While a milling machine's gantry is being built and handled, its guide blocks can roll off the open ends of their rails and lose their balls. A stop is needed beyond each rail end.

- The rail is 15 mm wide and 15 mm high, on a flat beam. A column stands 18 mm beyond its end.
- On the rail's centre line, 9 mm past its end, an M4 thread lies in the beam's slot, behind lips 4.5 mm thick. The slot is 12.3 mm deep.
- The block is 34 mm wide. Its end face runs from 4.3 to 27 mm above the beam, round the rail.
- In service, buffers halt the carriage with the blocks still 4.8 mm from the stop, and they give 3.5 mm at most. The stop only meets blocks pushed by hand.
- It must not touch the rail's end or the column.
- Oil is present.
- 800 a year.

Since the buffers take every impact, this can be a light plastic block. It is 16 mm long in the 18 mm space, which leaves 1 mm to the rail and 1 mm to the column.

To catch a block, the stop has to be larger than the rail the block runs on. At 19 mm wide it overlaps the block's end face by 2 mm on each side, and at 17 mm high by 2 mm above. The two top edges that run along the rail have 2 mm chamfers.

One M4 x 20 screw holds it. Its head sits in a counterbore 9.5 mm above the beam, well below the top. The screw then reaches 10.5 mm into the slot, through the thread and short of the floor at 12.3 mm.

Eight hundred small blocks a year don't repay a mould, so they are printed in PA12 powder, many in one build. PA12 withstands oil and needs no finishing here.

The part in build123d (millimetres):

```python
"""Rail stop."""

from typing import NamedTuple
from build123d import *

LOW = (Align.CENTER, Align.CENTER, Align.MIN)
DOWN = (0, 0, -1)
PITCH = {3: 0.5, 4: 0.7, 5: 0.8, 6: 1.0, 8: 1.25}
CLEARANCE = {3: 3.4, 4: 4.5, 5: 5.5, 6: 6.6, 8: 9.0}
COUNTERBORE = {4: 8.0, 5: 9.5, 6: 11.0, 8: 14.0}
SUNK_HEAD = 2.24  # ISO 10642 head, in diameters
DOWEL_SLOT = 3
STOP_L = 16
STOP_W = 19
STOP_H = 17
STOP_SEAT = 9.5


def spots(xs, ys, zs):
    """Every combination of the given coordinates."""
    many = lambda v: v if isinstance(v, (tuple, list)) else (v,)
    return [(x, y, z) for x in many(xs) for y in many(ys) for z in many(zs)]


class Holes(NamedTuple):
    """Like holes for screws or pins of one size. depth is the hole's, or the thread's; a blind one is drilled further by its run-out."""
    kind: str
    size: int
    mouths: list
    way: tuple
    depth: float
    seat: float = 0
    runout: float = 0
    fine: float = 0
    fit: float = 0
    along: tuple = ()

    @property
    def pitch(self):
        return self.fine or PITCH[self.size]

    @property
    def drill(self):
        return {"tapped": round(self.size - self.pitch + 0.01, 1), "reamed": self.size - 0.1}.get(self.kind, CLEARANCE[self.size])

    def places(self, sunk=0):
        return [Location(Plane(Vector(at) + Vector(self.way) * sunk, z_dir=-Vector(self.way))) for at in self.mouths]

    def seats(self, *copies):
        """Where the screws' heads bear, on each copy of the piece."""
        return [copy * place for copy in copies for place in self.places(self.seat)]


def bored(size, mouths, depth, seat, way=DOWN):
    return Holes("counterbored", size, mouths, way, depth, seat)


def sunk(size, mouths, depth, way=DOWN):
    return Holes("countersunk", size, mouths, way, depth)


def drill(table):
    """Cuts a piece's holes."""
    for holes in table.values():
        if holes.kind == "slotted":
            with BuildSketch(*[Plane(at, x_dir=holes.along, z_dir=holes.way) for at in holes.mouths]) as slots:
                SlotCenterToCenter(DOWEL_SLOT, holes.size + holes.fit)
            extrude(slots.sketch, holes.depth, dir=holes.way, mode=Mode.SUBTRACT)
            continue
        with Locations(*holes.places()):
            if holes.kind == "counterbored":
                CounterBoreHole(holes.drill / 2, COUNTERBORE[holes.size] / 2, holes.seat, holes.depth)
            elif holes.kind == "countersunk":
                CounterSinkHole(holes.drill / 2, SUNK_HEAD * holes.size / 2, holes.depth, 90)
            elif holes.kind == "reamed":
                CounterSinkHole((holes.size + holes.fit) / 2, holes.size / 2 + 0.3, holes.depth, 90)
            else:
                Hole((holes.size if holes.kind == "tapped" else holes.drill) / 2, holes.depth)
            if holes.runout:
                Hole(holes.drill / 2, holes.depth + holes.runout)


with BuildPart() as stop:
    Box(STOP_L, STOP_W, STOP_H, align=LOW)
    chamfer(stop.edges().filter_by(Axis.X).group_by(Axis.Z)[-1], 2)
    drill({"screw": bored(4, spots(0, 0, STOP_H), STOP_H, STOP_H - STOP_SEAT)})

result = stop.part
```
